This block is the middle of an antenna boom under a drone's tail; 200 a year. Datum: where the boom's axis (x) crosses the axis of a post hanging below (z up).

Two upright plates hold the block between them, faces at y ±16, with M4 screws at x ±32, z 12. From either end a boom half plugs in with a round spigot, 16 mm across and 14 mm long. It must lock and come out by hand, from below.

The post is 14 mm square with an M5 thread in its top. It carries a lamp and a loudspeaker, 0.7 kg in all, which a hard landing turns into 43 N.

Two leads of 2.8 mm rise beside the post, and a coax with its plug comes through each spigot. All four go on up into a 14 mm hole in the belly, 69 mm above the datum. Rain reaches everything here.

Three loads and four cables meet here, and the spigots need one straight bore. So it is milled from 6061-T6, bored right through at 16.1 mm, and anodised.

The block is 90 × 32 × 34 mm. A pocket of 52 × 24 mm, open at the top, lets the cables turn up to the belly. It leaves 19 mm of solid metal at each end for the 14 mm spigots. An M4 thread from below, 10 mm in from each end, takes a thumb screw that clamps the spigot.

The pocket's floor is 6 mm thick. An M5 screw through its middle holds the post, and a 12 mm hole on either side takes a grommet and a lead. The screw and the grommets, sealed round their leads with silicone, fill all three holes, and without a drain rain would stand 3 mm deep before it reached the bore and the spigots. So a 4 mm hole right through the floor at x 15, y 8, clear of post and grommet, drains the pocket.

The side threads for the plates are blind, 8 mm deep. They lie outside the pocket and about 2 mm above the bore, so they break into neither.

The model, in build123d:

```python
"""Boom hub."""

from build123d import *

def both(*points):
    """The points and their mirror images across x = 0."""
    return [(side * p[0], *p[1:]) for p in points for side in (1, -1)]


CLEAR = {2: 2.4, 2.5: 2.9, 3: 3.4, 4: 4.5, 5: 5.5}  # ISO 273 medium
BOND = 0.1  # here the spigots' play in the bore, on the diameter
BOOM_D = 16
HUB_SIZE, HUB_SCREWS, HUB_KNOBS = (90, 32, 34), both((32, 12)), both((35, 0))
CUT = Mode.SUBTRACT


def outline(points, radius=0, plane=Plane.XY):
    """A polygon with rounded corners, on a plane."""
    with BuildSketch(plane) as sketch:
        turning = sum(a[0] * b[1] - a[1] * b[0] for a, b in zip(points, [*points[1:], points[0]]))
        Polygon(*(points if turning > 0 else points[::-1]), align=None)
        if radius:
            fillet(sketch.vertices(), radius)
    return sketch.sketch


def turned(profile):
    """The solid of a profile of (radius, z)."""
    with BuildPart() as part:
        revolve(outline(profile, plane=Plane.XZ), Axis.Z)
    return part.part


def rods(points, diameter, z0, z1, plane=Plane.XY):
    """Cylinders square to a plane, for bosses and holes."""
    with BuildPart() as part:
        with BuildSketch(plane.offset(z0)):
            with Locations(*points):
                Circle(diameter / 2)
        extrude(amount=z1 - z0)
    return part.part


CENTRE = [(0, 0)]


def oval(width, height, radius, z0, z1):
    with BuildPart() as part:
        with BuildSketch(Plane.XY.offset(z0)):
            RectangleRounded(width, height, radius)
        extrude(amount=z1 - z0)
    return part.part


PITCH = {2: 0.4, 2.5: 0.45, 3: 0.5, 4: 0.7, 5: 0.8, 6: 1}


def blind_thread(size, depth, mouths, inward):
    """Blind tapped holes, drilled three pitches deeper."""
    core, end = (size - PITCH[size]) / 2, depth + 3 * PITCH[size]
    with BuildPart() as part:
        with Locations(*[Plane(mouth, z_dir=inward) for mouth in mouths]):
            add(turned([(0, 0), (size / 2, 0), (size / 2, depth), (core, depth), (core, end), (0, end + 0.6 * core)]))
    return part.part


HUB_FLOOR, HUB_CABLES, HUB_CABLE_D, BOOM_SEAT = -11, both((15, -3)), 12, BOOM_D + BOND
HUB_DRAIN, HUB_DRAIN_D = [(15, 8)], 4  # clear of post and grommet

length, width, height = HUB_SIZE
with BuildPart() as part:
    add(oval(length, width, 2, -height / 2, height / 2))
    add([oval(52, 24, 6, HUB_FLOOR, height), rods(CENTRE, BOOM_SEAT, -length, length, Plane.YZ)], mode=CUT)
    add([rods(CENTRE, CLEAR[5], -height, 0), rods(HUB_CABLES, HUB_CABLE_D, -height, 0), rods(HUB_KNOBS, 4, -height, 0), rods(HUB_DRAIN, HUB_DRAIN_D, -height, 0)], mode=CUT)
    add([blind_thread(4, 8, [(x, side * width / 2, z) for x, z in HUB_SCREWS], (0, -side, 0)) for side in (1, -1)], mode=CUT)

result = part.part
```
